This rod passes a finger's push from a button on the front of a breaker to a latch bail behind it. Two go into each breaker, 300 a year.

Distances are along the push, from the front face of the first guide wall:
- Guide walls, 3 mm thick: 0 to 3 and 80 to 83 mm, each with an 8.2 mm hole.
- Button: a blind bore of 8.1 mm, open at -37 mm and ending at -49 mm, with a 3 mm cross hole at -43 mm.
- Return spring: 9.4 mm inside, between the first wall and the button. It pushes the button outward.
- Bail: its face stands at 116.4 mm and must not be touched at rest.

The stroke is 18 mm. Both ends of it must be stopped at the walls, not at the latch. The push is 50 N. Indoors, dry.

Both guide holes are 8.2 mm, so the rod is plain 8 mm bar with 0.2 mm of play. It is turned from free-cutting steel 11SMnPb30 and zinc plated.

It runs from -49 mm, the bottom of the button's bore, to 115.5 mm. That makes it 164.5 mm long and leaves 0.9 mm to the bail at rest.

Two grooves, 6 mm in diameter, take standard retaining clips, which are the stops. The first clip rests behind the front wall and holds the rod against its spring. The second has its rear face at 62 mm, so it meets the rear wall at 80 mm after 18 mm of travel. Clips let the rod go in through plain holes, which a turned collar wouldn't.

A 3 mm cross hole at -43 mm pins the button on. In the grooves 50 N gives under 2 MPa.

The part in FreeCAD (millimetres):

```python
"""Button rod, drawn along z, which is the way of the push. The front face of the first guide wall is at z = -163."""

import FreeCAD as App
import Part
from FreeCAD import Vector

CLIP = {8: (6, 12, 0.7), 12: (9, 18.5, 1.1), 16: (12, 23, 1.3)}  # by shaft: groove, outside, thickness
HOUSING_FRONT = -216
BUTTON_TRAVEL = 18
BUTTON_TIP = -47.5
BUTTON_WALLS = (-163, -80)
BUTTON_PIN = 10


def shaft(start, *steps, lead=0.5):
    """A stepped shaft along z with chamfered ends; each step is (diameter, where it ends)."""
    profile, z = [], start
    for d, end in steps:
        profile += [(d / 2, z), (d / 2, end)]
        z = end
    first, last = profile[0][0], profile[-1][0]
    points = [(0, start), (first - lead, start), (first, start + lead), *profile[1:-1], (last, z - lead), (last - lead, z), (0, z)]
    wire = Part.makePolygon([Vector(r, 0, h) for r, h in [*points, points[0]]])
    return Part.Face(wire).revolve(Vector(0, 0, 0), Vector(0, 0, 1), 360)


groove, _, t = CLIP[8]
first, second = BUTTON_WALLS[0] + 3, BUTTON_WALLS[1] - 3 - BUTTON_TRAVEL - t
rod = shaft(HOUSING_FRONT + 4, (8, first), (groove, first + t + 0.05), (8, second), (groove, second + t + 0.05), (8, BUTTON_TIP))
pin_hole = Part.makeCylinder(3 / 2, 10, Vector(-5, 0, HOUSING_FRONT + BUTTON_PIN), Vector(1, 0, 0))

result = rod.cut(pin_hole)
Part.show(result)
```
